On an indexing head, a spring-loaded pin locates the spindle by entering a notched plate. Design the pin. Radii are from the spindle axis.
- Notches: 10 degrees taper a side, 8 mm wide at 73 mm radius, floor at 70 mm, hardened. Stops repeat within one minute of arc.
- A mask beside the plate has its rim at 80.4 mm. The pin must clear it when drawn back 8 mm.
- Guide: hardened 18 mm bore from 85 to 143.5 mm, lapped to suit its own pin.
- A 17-tooth, module 1 pinion draws the pin back. Its axis crosses at 124 mm, 16.5 mm beside the pin's.
- Spring: 9 mm outside, resting on a cover at 162 mm. It is 48 mm long with the pin home (77 N) and 40 mm with it drawn (110 N).
- The cover must stop the pin's outer end at 159.8 mm, 0.8 mm past the drawn position.
- 600 a year, oiled by hand.

The pin must find the same place every time, so it seats on tapered flanks, which leave no side play in the notch. Its tip has the notch's 10 degree taper and is 8 mm wide at the end. It therefore comes to rest at 73 mm radius, 3 mm clear of the floor. Drawn back 8 mm, it stands at 81 mm and clears the mask by 0.6 mm.

The shank is ground to 17.995 mm, for 0.005 mm of play in the guide. The pin is turned from case-hardening steel, because tip, shank and rack all rub.

Eight rack gaps are cut straight into one side, enough for the pinion over the whole stroke. The spring sits in a 9.5 mm hole, 37 mm deep from the outer end. This gives it its length without making the head wider, and leaves 2 mm of steel under the rack. The length of 78 mm brings the outer end to the cover 0.8 mm past the drawn position.

The model, in CadQuery:

```python
"""Plunger, the pin of the brief. z runs outward from its tip, which stands 73 mm from the spindle axis when home and 81 mm when drawn."""

from math import pi, radians, tan
import cadquery as cq

EDGE = 0.5

FLANK = 20
BACKLASH = 0.05
PLUNGER_D, PLUNGER_L, STROKE = 18, 78, 8
TIP_R = 73
TIP_W = 8
TIP_TAPER = 10
TIP_L = 14
TIP_ROUND = 4
DRAWN, SPRING_HOLE, SPRING_R = TIP_R + STROKE, 9.5, (122, 162)
PLUNGER_PLAY = 0.005
RACK_MODULE = 1
INDEX_R = 124
RACK_GAPS = [INDEX_R - DRAWN + (k + 0.5) * pi * RACK_MODULE for k in range(-2, 6)]


def plunger_cheeks():
    """What is milled from both sides of the plunger's tip."""
    flank = [(TIP_W / 2 + z * tan(radians(TIP_TAPER)), z) for z in (-8, TIP_L)]
    cheek = (
        cq.Workplane("YZ", origin=(-PLUNGER_D, 0, 0))
        .polyline([flank[0], (PLUNGER_D, -8), (PLUNGER_D, TIP_L), flank[1]])
        .close()
        .extrude(2 * PLUNGER_D)
        .edges("|X").edges(">Z").edges("<Y")
        .fillet(TIP_ROUND)
    )
    return cheek.mirror("XZ", union=True)


pitch_line = PLUNGER_D / 2 - RACK_MODULE
side = [(pitch_line + h, pi * RACK_MODULE / 4 + BACKLASH / 2 + h * tan(radians(FLANK))) for h in (-1.25 * RACK_MODULE, 1.25 * RACK_MODULE)]
rack_gap = (
    cq.Workplane("YZ", origin=(-PLUNGER_D, 0, 0))
    .polyline([(y, -z) for y, z in side] + side[::-1])
    .close()
    .extrude(2 * PLUNGER_D)
)

part = (
    cq.Workplane("XY")
    .circle((PLUNGER_D - PLUNGER_PLAY) / 2)
    .extrude(PLUNGER_L)
    .edges("%CIRCLE")
    .chamfer(EDGE)
    .cut(plunger_cheeks())
)
for z in RACK_GAPS:
    part = part.cut(rack_gap.translate((0, 0, z)))

spring_hole = (
    cq.Workplane("XY", origin=(0, 0, SPRING_R[0] - DRAWN))
    .circle(SPRING_HOLE / 2)
    .extrude(PLUNGER_L - (SPRING_R[0] - DRAWN))
)

result = part.cut(spring_hole)
```
